Spring that turns a pipe cutter's guide finger onto the pipe.

Datum: the axis of the 10 mm pivot pin, and the middle of the gap along it.

- The gap along the pin is 24 mm wide. The nearest wall is 9.8 mm below the axis, and another is 12 mm to the right.
- Fixed seat: 10.6 mm right, 19 mm above the axis, 10 mm forward of the middle.
- Moving seat, on the guide at rest: 10.9 mm left, 22 mm above, 9 mm behind the middle. It swings 41.5 degrees clockwise, seen from the front, and slides a little on the spring.
- Torque: at least 1 N m at rest, at most 4.5 N m at full swing.
- The spring must not grip the pin at any angle.

It works outdoors with only a film of oil. Yearly need: 4,000.

With a pin through the middle and seats on opposite sides, a torsion spring with two straight legs fits directly. I coil it from 3.2 mm spring steel wire, oiled.

The mean diameter is 16 mm, an index of 5. That makes it 19.2 mm outside, which just clears the wall 9.8 mm below the axis. There are 5.5 turns, 21.3 mm long in the 24 mm gap.

The rate is 206,000 x 3.2^4 / (64 x 16 x 5.5) = 3,800 N mm per radian, a little less with the legs' own bending. Fitted with 20 degrees of preload it gives about 1.3 N m, and 3.9 N m at full swing. The wire then sees about 1,200 MPa before the correction for curvature, so it needs a high-strength spring grade.

The swing winds the coil up. Its bore shrinks from 12.8 to about 12.5 mm, still free of the pin, and the 0.1 mm gaps between turns take up the added length. The legs are 20 and 25 mm; the longer one lets the moving seat slide.

CAD program (FreeCAD, mm):

```python
"""Guide spring, drawn as fitted with the guide at rest.

Free, its legs stand 20 degrees further apart than drawn, 27.5 degrees in all: wind it to that, or it has no preload.
"""

import FreeCAD as App
import Part
from FreeCAD import Vector

COIL_WIRE = 3.2
COIL_R = 8
COIL_PITCH = 3.3
COIL_TURNS = 5
COIL_LEGS, COIL_SPREAD = (20, 25), (-4.1, 3.35)  # lengths, and lean from straight up (+Y) in degrees, counter-clockwise positive
COIL_SWEEP = 360 * COIL_TURNS + 180 + COIL_SPREAD[0] - COIL_SPREAD[1]
COIL_H = COIL_PITCH * COIL_SWEEP / 360


def coil_leg(k):
    """Root and tip of the leg on the fixed seat (0) or on the moving seat (1)."""
    lean = App.Rotation(Vector(0, 0, 1), COIL_SPREAD[k])
    root = lean.multVec(Vector((1 - 2 * k) * COIL_R, 0, (0.5 - k) * COIL_H))
    tip = root + lean.multVec(Vector(0, COIL_LEGS[k], 0))
    return root, tip


start, tip = coil_leg(1)
helix = Part.makeHelix(COIL_PITCH, COIL_H, COIL_R)
helix.Placement = App.Placement(
    Vector(0, 0, start.z), App.Rotation(Vector(0, 0, 1), 180 + COIL_SPREAD[1])
)
profile = Part.Wire(Part.Circle(start, start - tip, COIL_WIRE / 2).toShape())
spring = Part.Wire(helix).makePipeShell([profile], True, True)

ends = [f for f in spring.Faces if isinstance(f.Surface, Part.Plane)]
ends.sort(key=lambda f: f.CenterOfMass.z, reverse=True)
for k, end in enumerate(ends):
    root, tip = coil_leg(k)
    spring = spring.fuse(end.extrude(tip - root))

result = spring
Part.show(result)
```
